- Carries the hinge of one sprung drive wheel under the chassis plate of an indoor reception robot.
- Datum: underside of the plate, which is 6 mm aluminium with two 6.6 mm holes, 40 mm apart across the robot.
- Hinge axis: 24 mm below the datum, straight under the line of the two holes and parallel to it, centred between them.
- Swing arm: two ears, 104 mm apart inside, on a 10 mm pin. It swings 6.5 degrees.
- Bushes: one at each end, 14 mm outside and 14 mm long, with a flange 20 mm across and 1.6 mm thick.
- Load on the hinge: 190 N vertical, 170 N fore and aft, 65 N along the axis.
- Room: the floor is 70 mm below the datum; stay 30 mm above it. Castors sweep to 40 mm ahead of the axis.
- Two a year.

The loads are small, about 263 N together, so the shape follows from the hinge line and the ears. A length of flat 6061 bar with three holes does it: saw to 100 mm, drill, ream. With two 1.6 mm bush flanges that makes 103.2 mm between ears 104 mm apart, which leaves 0.8 mm of end play.

The 14 mm bore runs right through and is reamed in one pass, so both bushes line up. A width of 30 mm leaves 8 mm beside the bore. A height of 35 mm leaves 4 mm under it and keeps the block 35 mm off the floor.

Two M6 threads in the top face, 40 mm apart, take screws through the plate. They are 14 mm deep and end 3 mm above the bore, so a screw cannot reach the pin.

The part in CadQuery (millimetres):

```python
"""Pivot block, drawn upside down: Z = 0 is the underside of the plate, and Z points to the floor."""

import cadquery as cq

CHASSIS_Z = 70
SWING_W = 104
PIVOT_Z = 46
BUSH_D = 14
BLOCK_L, BLOCK_W, BLOCK_H, BLOCK_PITCH = SWING_W - 4, 30, 35, 40
BLOCK_BORE_Z = CHASSIS_Z - PIVOT_Z


def make_pivot_block():
    bore = (
        cq.Workplane("YZ")
        .center(0, BLOCK_BORE_Z)
        .circle(BUSH_D / 2)
        .extrude(BLOCK_L, both=True)
    )
    pegs = (
        cq.Workplane("XY")
        .pushPoints([(-BLOCK_PITCH / 2, 0), (BLOCK_PITCH / 2, 0)])
        .circle(6 / 2)
        .extrude(14)
    )
    return (
        cq.Workplane("XY")
        .box(BLOCK_L, BLOCK_W, BLOCK_H, centered=(True, True, False))
        .cut(bore)
        .cut(pegs)
    )


result = make_pivot_block()
```
